A motor turns its encoder through a loose plastic cross. This part sits on the encoder's shaft and takes one arm of the cross. Datum: front face of the encoder's front bearing; distances run forward from it.

- Shaft: 6 mm stub, 4.5 long, ahead of the bearing. The part is pressed on and stops against the bearing's inner ring, about 12 mm across.
- Cross: its arm is 4 mm wide and 19 long, with one sprung side, and its tip comes to 5.7 mm. It needs 0.8 mm of end play and must be kept centred, as its other arm runs in a slot open at both ends.
- The motor's shaft ends at 12 mm.
- Room: a bore 22 mm across to 3 mm, then 26.
- 3000 rpm, negligible torque, but no backlash.
- Up to 100 °C, no lubrication after assembly. Quantity: 6,000 a year.

Backlash would show up directly as a position error, so the slot's flanks matter most. The part is turned from 303 stainless bar, and then face, slot and bore are finished in one set-up, which keeps the slot square to the shaft and central.

The slot is 4 mm wide, to match the arm, whose sprung side takes up the play. It is 22 mm long and closed at both ends, and its rounded corners stop the arm about 0.3 mm off centre, so the cross can't work its way out. Its floor lies 4.9 mm from the bearing, which gives the arm's tip its 0.8 mm.

A 25 mm head leaves 1.5 mm of wall past the slot's ends and 0.5 mm to the bore round it. Behind the head, an 11 mm hub reaches back through the narrower bore and touches only the inner ring. The 5.97 mm bore grips the stub by 0.03 mm. The front face stands at 9.4 mm, 2.6 short of the motor's shaft.

The part in CadQuery (millimetres):

```python
"""Encoder driver.

z runs backward, away from the motor's shaft. The front face of the encoder's front bearing
is at z = 8, so a place d mm forward of it is at z = 8 - d.
"""

import cadquery as cq

HOUSING_L = 82
RING_L = 37
STACK_L = 74
BRACKET_L = 67
RING_AT = HOUSING_L
STACK_AT = RING_AT + RING_L
BRACKET_AT = STACK_AT + STACK_L
BACK_AT = BRACKET_AT + BRACKET_L
END_AT = 256
TONGUE_W = 4
TONGUE_H = 5
SLOT_DEPTH = 4.5
CODER_BEARING_Z = 8
CODER_STEP_D = 11
CODER_STUB_D = 6
CODER_STUB_FIT = 0.03
DRIVER_D, DRIVER_T, DRIVER_SLOT_L, DRIVER_SLOT_R = 25, 5.5, 22, 1.5  # its closed slot holds and centres the coupling
COUPLING_PLAY = 0.8  # at each end
COUPLING_AT = END_AT - SLOT_DEPTH + COUPLING_PLAY + TONGUE_H
DRIVER_Z = COUPLING_AT + TONGUE_H + COUPLING_PLAY - SLOT_DEPTH - BACK_AT


def driver_back():
    """The profile (r, z) from the face that bears on the inner ring."""
    hub, r, back = CODER_STEP_D / 2, DRIVER_D / 2, DRIVER_Z + DRIVER_T
    return [(hub - 0.3, CODER_BEARING_Z), (hub, CODER_BEARING_Z - 0.3), (hub, back), (r - 0.3, back), (r, back - 0.3)]


bore = (CODER_STUB_D - CODER_STUB_FIT) / 2
driver = (
    cq.Workplane("XZ")
    .polyline([(bore, DRIVER_Z), (bore, CODER_BEARING_Z), *driver_back(), (DRIVER_D / 2, DRIVER_Z)])
    .close()
    .revolve(360, (0, 0, 0), (0, 1, 0))
)
slot = (
    cq.Workplane("XY", origin=(0, 0, DRIVER_Z))
    .rect(DRIVER_SLOT_L, TONGUE_W)
    .extrude(SLOT_DEPTH)
    .edges("|Z")
    .fillet(DRIVER_SLOT_R)
)

result = driver.cut(slot)
```
